Cover for the sides and rear of a driverless carrier's upper half, seen and touched daily; 300 a year. Datum: floor under the carrier's middle; x left, y rearward, z up, mm.

- Below: skirts, top at z 160, outer faces at x ±276, rear end bowed to radius 1,500 with its middle at y 383.5. The shell continues their line.
- Above: deck, underside at z 293.7.
- Frame: M5 at y ±225, z 275, on tabs at x ±274.5.
- Front face: ends run inside the shell to y -300; M5 at y -320, z 212 and 268.
- A scanner looks out below z 190, forward of y -165.
- Control pockets, welded behind: 260 × 84 at y 80, z 220 on both sides; 140 × 62 at the rear, 32 deep and square to the bow, the middle of its floor at x 172, z 210.
- Electronics inside give off about 45 W.
- It comes off rearward in one piece. Hands lean on it and strike the stop buttons.

I make the shell as one U-shaped wrap, so it slides off rearward and shows no joint at the rear corners. At 300 a year a press tool or a mould of this size isn't worth paying for. A 1.52 mm DC01 strip about 2 m long is laser cut, flanged and rolled to the skirts' plan instead, then powder coated.

It runs from z 160.8 to 292.9, which leaves 0.8 mm seams to skirts and deck. Forward of y -165 its lower edge steps up to z 190 and clears the scanner's view.

Under each side window only 17 mm of sheet remains. A 14 mm flange turned inward along the lower edge stiffens that strip against a leaning hand. The flange stops at y 320, before the rear corner, because a flanged edge can't be rolled to so small a radius.

The rear's sheet alone is too weak for a leaning hand. It spans 513 mm between its corners, and the slots leave only 72 mm of its height. 200 N in the middle gives 200 × 513 / 8 = 12,800 N mm even with both ends held fast; over 27.7 mm³ that is about 460 MPa, and DC01 yields at 280 at most. So a 20 mm wide strip of the same sheet, cut to the bow, is welded square to the inside of the rear along its lower edge from corner to corner, and a second one along its upper edge from x -120 to 120. Each lies 1.5 mm in from the edge, which leaves room for the weld. Two holes at x ±150, z 275 take M5 screws. I ask the frame's designer for a tab behind each, 24 mm wide and 3 thick, square to the bow with its rear face at y 374.5, and an M5 weld nut on it; the upper edge relies on these tabs. Without the second strip, half the lean on the 15 mm of sheet above the slots gives 100 × 300 / 8 = 3,750 N mm between those screws; over 5.7 mm³ that is about 660 MPa. With both strips, the whole 200 N on either edge gives less than 130 MPa, even with the ends free to turn: 200 × 513 / 4 = 25,650 N mm over 202 mm³ below, 200 × 300 / 4 = 15,000 N mm over 173 mm³ above.

Sixteen upright slots in the rear let warm air out. The ten screw holes are 6.6 mm for M5, so the seams can be set evenly. Edges that a hand meets are broken by 0.3 mm.

The part in CadQuery (millimetres):

```python
"""Upper shell."""

import math
import cadquery as cq

LENGTH, WIDTH, HEIGHT = 775, 560, 300
SIDES = (1, -1)
SKIN = 1.52
PLATE = 6.35
RELIEF = 2  # notch at the end of a flange
EDGE_BREAK = 0.3  # on the cut edges that a hand meets, brushed on the blank
COVER_HOLE = 6.6  # for M5, with play to set the seams
STRIP_T = 4
HALF = WIDTH / 2 - STRIP_T
BOW = (LENGTH / 2 - STRIP_T, 1500, 20)
LAND = 3  # straight between bow and corner, for the rolls
LEDGE_Z = 160
HEAD_Z = 190
DECK_Z = HEIGHT - PLATE
SEAM = 0.8  # gap between covers
SLOT_END_Y = -165
LIP = 14
LIP_REAR_Y = 320
OUTRIGGER_Y = 225
FACE_SCREW_Y, FACE_SCREWS_Z = -320, (212, 268)
SHELL_FRONT_Y = -345
POCKET_Y, POCKET_Z, POCKET_L, POCKET_H = 80, 220, 260, 84
WINDOW_R = 6
SERVICE_X, SERVICE_Z, SERVICE_L, SERVICE_H, SERVICE_DEPTH = 172, 210, 140, 62, 32
VENT_PITCH, VENTS, VENT_W = 12, 8, 5
UPPER_VENTS = (VENT_PITCH / 2, 248, 60)
SHELL_SCREW_Z = 275
REAR_SCREW_X = 150
BRACE_W, BRACE_X = 20, 120  # strips inside the rear's edges; the upper one ends at this x, short of the frame's tabs


def plan(z, inset=0, front_y=SHELL_FRONT_Y):
    """The shell seen from above, inset from the covers' outside, at height z."""
    nose, bow, corner = BOW
    turn = math.asin((HALF - corner) / math.hypot(bow - corner, LAND)) - math.atan2(LAND, bow - corner)
    sin, cos = math.sin(turn), math.cos(turn)
    ax, ay = (bow - inset) * sin, nose - bow + (bow - inset) * cos
    bx, by = ax + LAND * cos, ay - LAND * sin
    cx, cy = HALF - inset, by - (corner - inset) * cos
    return (
        cq.Workplane("XY", origin=(0, 0, z))
        .moveTo(cx, front_y)
        .lineTo(cx, cy)
        .tangentArcPoint((bx, by), relative=False)
        .lineTo(ax, ay)
        .threePointArc((0, nose - inset), (-ax, ay))
        .lineTo(-bx, by)
        .tangentArcPoint((-cx, cy), relative=False)
        .lineTo(-cx, front_y)
        .close()
    )


def on_bow(x, z, inset=0):
    """A place on the rear bow: z points out of the cover, y up."""
    nose, bow, _ = BOW
    r = bow - inset
    out_x = x / r
    out_y = math.sqrt(1 - out_x**2)
    return cq.Plane(origin=(x, nose - bow + r * out_y, z), xDir=(-out_y, out_x, 0), normal=(out_x, out_y, 0))


def window(length, height):
    return cq.Sketch().rect(length, height).vertices().fillet(WINDOW_R)


foot = LEDGE_Z + SEAM
top = DECK_Z - SEAM
shell = plan(foot).extrude(top - foot).cut(plan(foot, SKIN, -LENGTH / 2).extrude(top - foot))

# scanner slot, and room for the lips
relief_y, relief_z = LIP_REAR_Y + RELIEF, foot + 2 * SKIN + RELIEF
shell = shell.cut(
    cq.Workplane("YZ", origin=(-WIDTH, 0, 0))
    .polyline([
        (-LENGTH, 0),
        (-LENGTH, HEAD_Z),
        (SLOT_END_Y, HEAD_Z),
        (SLOT_END_Y, relief_z),
        (relief_y, relief_z),
        (relief_y, 0),
    ])
    .close()
    .extrude(2 * WIDTH)
)

lip = (
    cq.Workplane("XZ", origin=(0, LIP_REAR_Y, 0))
    .moveTo(HALF - LIP, foot)
    .lineTo(HALF - 2 * SKIN, foot)
    .tangentArcPoint((HALF, foot + 2 * SKIN), relative=False)
    .lineTo(HALF, foot + LIP)
    .lineTo(HALF - SKIN, foot + LIP)
    .lineTo(HALF - SKIN, foot + 2 * SKIN)
    .tangentArcPoint((HALF - 2 * SKIN, foot + SKIN), relative=False)
    .lineTo(HALF - LIP, foot + SKIN)
    .close()
    .extrude(LIP_REAR_Y - SLOT_END_Y)
)
shell = shell.union(lip).union(lip.mirror("YZ"))

shell = shell.cut(
    cq.Workplane("YZ", origin=(-WIDTH, POCKET_Y, POCKET_Z))
    .placeSketch(window(POCKET_L, POCKET_H))
    .extrude(2 * WIDTH)
)
# window of the service pocket
shell = shell.cut(
    cq.Workplane(on_bow(SERVICE_X, SERVICE_Z, SERVICE_DEPTH))
    .placeSketch(window(SERVICE_L, SERVICE_H))
    .extrude(2 * SERVICE_DEPTH)
)
# air outlet
first_x, vent_z, vent_h = UPPER_VENTS
for s in SIDES:
    for k in range(VENTS):
        shell = shell.cut(
            cq.Workplane(on_bow(s * (first_x + k * VENT_PITCH), vent_z))
            .workplane(offset=-2 * SKIN)
            .slot2D(vent_h, VENT_W, 90)
            .extrude(4 * SKIN)
        )

# the cut faces are as narrow as the sheet is thick; their long edges are broken
shell = (
    shell.faces()
    .filter(lambda f: f.Area() < 0.6 * SKIN * f.outerWire().Length())
    .edges()
    .filter(lambda e: e.Length() > 1.1 * SKIN)
    .chamfer(EDGE_BREAK)
)

# screw holes, left sharp
for s in SIDES:
    shell = shell.cut(
        cq.Workplane(on_bow(s * REAR_SCREW_X, SHELL_SCREW_Z))
        .workplane(offset=-2 * SKIN)
        .circle(COVER_HOLE / 2)
        .extrude(4 * SKIN)
    )
shell = shell.cut(
    cq.Workplane("YZ", origin=(-WIDTH, 0, 0))
    .pushPoints([(j * OUTRIGGER_Y, SHELL_SCREW_Z) for j in SIDES] + [(FACE_SCREW_Y, z) for z in FACE_SCREWS_Z])
    .circle(COVER_HOLE / 2)
    .extrude(2 * WIDTH)
)

for z, reach in ((foot + SKIN, HALF), (top - 2 * SKIN, BRACE_X)):  # strips that stiffen the rear, welded in after the rolling
    strip = (
        plan(z, SKIN / 2)  # rooted in the sheet, so that the two fuse
        .extrude(SKIN)
        .cut(cq.Workplane("XY", origin=(0, BOW[0] - BOW[1], z)).circle(BOW[1] - SKIN - BRACE_W).extrude(SKIN))
        .intersect(cq.Workplane("XY", origin=(0, 0, z)).rect(2 * reach, LENGTH).extrude(SKIN))
    )
    shell = shell.union(strip)

result = shell
```
